House the motor and brake of a small robot joint. Depths are from the front mounting face; angles as seen from behind.

- Front plate: spigot 49.98, 3 long; six M3 screws on a circle of 63, heads behind the flange at depth 3. The motor must be clockable in 30° steps.
- Stator 49.95, bonded, depth 4–18. Three 1.8 leads leave sideways and go in with it.
- Brake star, 47 across, depth 19.2–21; shaft collar, 29 across, to 22.5.
- Bearing 26 × 5 at depth 25–30, which fixes the rotor both ways; bevelled ring for a 26 bore.
- Brake bolt 4.9 at radius 21.5, 225°, needs 6 of guide; solenoid nose 8.95 × 2, shoulder at depth 30.
- Board spacers M2.5 at radius 19: 15°, 140°, 300°.
- Encoder disc, 29 across, spins from depth 31.7.
- Bolt load 21 N. 6,000 a year.

Stator, front spigot and rear bearing must share one axis, because the air gap depends on it. A cup turned from 6061 gives all three seats, and aluminium also carries off the motor's heat.

One 50 mm bore takes both spigot and stator. A 0.5 ledge at depth 18 stops the stator, and the 49 mm bore behind it clears the star. The tube wall is 2.5, which leaves room for the screw heads on the flange.

The rear wall is 8 thick: 6 for the bolt's guide and 2 for the solenoid's nose. The bearing sits in this wall between a 1 mm lip, which ends 0.7 before the encoder disc, and a groove whose 15° flank lets the bevelled ring wedge out the play.

Twelve holes for six screws give the 30° steps. For the leads I mill a slot 6 wide, open at the mouth, so that the stator slides in with them. At 75° it passes midway between two holes.

The model, in CadQuery:

```python
"""Small motor housing. Its front mounting face lies at z = -36 and its rear toward -z, so depth = -36 - z; angles seen from behind are negative about z."""

from math import cos, radians, sin, tan
import cadquery as cq

CLEAR = 3.4
LEAD = 0.5
LIP_LEAD = 0.4  # on the edges of the 1 mm steps
SENSOR_BACK = -13
SCREWS = 6
RING_START = 0
BALL_OUTSIDE = 26
BALL_WIDTH = 5
BEARING_LIP = 23
LIP_BOSS = 29
LIP_THICK = 1
PLATE_DEPTH = 7
BEVEL_RING, BEVEL_GROOVE, BEVEL = (22.8, 26.9, 1), (27.2, 1), 15  # bore, outside and thickness; diameter and width; the slope by which it wedges itself tight
CLUTCH_DIA = 29
CLUTCH_COLLAR = 1
LINING = 0.5
STAR_ROOM, STAR_CLEAR = 3, 1  # from the star's back to the stator and to the rear wall
BRAKE_RADIUS = 21.5
BRAKE_ANGLE = 225
BOLT_DIA = 5
BOLT_GUIDE = 6
SOLENOID_NOSE = 9
REAR_WALL = 8
SPACER_RADIUS = 19
SPACER_ANGLES = (15, 140, 300)
SPACER_SCREW = 2.5
LEAD_SLOT, SLOT_ANGLE = 6, 75  # in the small housing, open to its mouth between two screws: the stator slides in with its leads

# Sizes across are diameters.
cup_length = 19  # strain wave gear
ring = 70
ring_circle = 63
rim = 4  # bearing plate: its thickness under the screws, and in front of the stator
web = PLATE_DEPTH
stator = 50  # frameless motor
stack = 14

ring_back = SENSOR_BACK - cup_length
flange_front = ring_back - rim
plate_back = ring_back - PLATE_DEPTH
stator_front = ring_back - web - 1
stator_back = stator_front - stack
star_back = stator_back - STAR_ROOM
wall_front = star_back - STAR_CLEAR
collar_room = star_back - LINING - CLUTCH_COLLAR - 0.5
wall_back = wall_front - REAR_WALL
journal_front = wall_back + BALL_WIDTH
lip_back = wall_back - LIP_THICK


def polar(radius, angle):
    return radius * cos(radians(angle)), radius * sin(radians(angle))


def turned(outline):
    return cq.Workplane("XZ").polyline(outline).close().revolve(360, (0, 0, 0), (0, 1, 0))


def bevel_flank(dia):
    """A point of the sloping flank of the bevelled ring and its groove, over the bearing's face."""
    return dia / 2, round(BEVEL_RING[2] - 0.05 - (dia - BALL_OUTSIDE) / 2 * tan(radians(BEVEL)), 3)


def bevel_groove():
    """Its outline, from the mouth of the sloping flank."""
    mouth, floor = ((r, journal_front + z) for r, z in map(bevel_flank, (BALL_OUTSIDE - 1, BEVEL_GROOVE[0])))
    return [mouth, floor, (floor[0], floor[1] - BEVEL_GROOVE[1]), (mouth[0], floor[1] - BEVEL_GROOVE[1])]


SPACER_SPOTS = [polar(SPACER_RADIUS, -angle) for angle in SPACER_ANGLES]
BRAKE_SPOT = polar(BRAKE_RADIUS, -BRAKE_ANGLE)

flange_r, body_r, boss_r = ring / 2, (stator + 5) / 2, LIP_BOSS / 2
stator_r, star_r, clutch_r = stator / 2, (stator - 1) / 2, (CLUTCH_DIA + 2) / 2
ball_r, lip_r = BALL_OUTSIDE / 2, BEARING_LIP / 2

motor_housing_outline = [
    # outside, from the front face
    (flange_r - LEAD, flange_front),
    (flange_r, flange_front - LEAD),
    (flange_r, plate_back + LEAD),
    (flange_r - LEAD, plate_back),
    (body_r, plate_back),
    (body_r, wall_back + LEAD),
    (body_r - LEAD, wall_back),
    (boss_r, wall_back),
    (boss_r, lip_back + LIP_LEAD),
    (boss_r - LIP_LEAD, lip_back),
    # inside, from the bearing lip
    (lip_r + LIP_LEAD, lip_back),
    (lip_r, lip_back + LIP_LEAD),
    (lip_r, wall_back - LIP_LEAD),
    (lip_r + LIP_LEAD, wall_back),
    (ball_r, wall_back),
    (ball_r, collar_room - LEAD),
    (ball_r + LEAD, collar_room),
    (clutch_r, collar_room),
    (clutch_r, wall_front - LIP_LEAD),
    (clutch_r + LIP_LEAD, wall_front),
    (star_r, wall_front),
    (star_r, stator_back),
    (stator_r, stator_back),
    (stator_r, flange_front - LEAD),
    (stator_r + LEAD, flange_front),
]

# Twice as many holes as screws, so that the motor can be clocked.
motor_holes = (
    cq.Workplane("XY", origin=(0, 0, plate_back))
    .polarArray(ring_circle / 2, RING_START, 360, 2 * SCREWS)
    .circle(CLEAR / 2)
    .extrude(flange_front - plate_back)
)

rear_wall = cq.Workplane("XY", origin=(0, 0, wall_back))
spacer_holes = rear_wall.pushPoints(SPACER_SPOTS).circle(SPACER_SCREW / 2).extrude(REAR_WALL)
bolt_hole = rear_wall.pushPoints([BRAKE_SPOT]).circle(BOLT_DIA / 2).extrude(REAR_WALL)
solenoid_hole = rear_wall.pushPoints([BRAKE_SPOT]).circle(SOLENOID_NOSE / 2).extrude(REAR_WALL - BOLT_GUIDE)

lead_way = (
    cq.Workplane("XY", origin=(0, 0, stator_back))
    .box(ring, LEAD_SLOT, flange_front - stator_back, centered=(False, True, False))
    .rotate((0, 0, 0), (0, 0, 1), -SLOT_ANGLE)
)

result = (
    turned(motor_housing_outline)
    .cut(turned(bevel_groove()))
    .cut(motor_holes)
    .cut(spacer_holes)
    .cut(lead_way)
    .cut(bolt_hole)
    .cut(solenoid_hole)
)
```
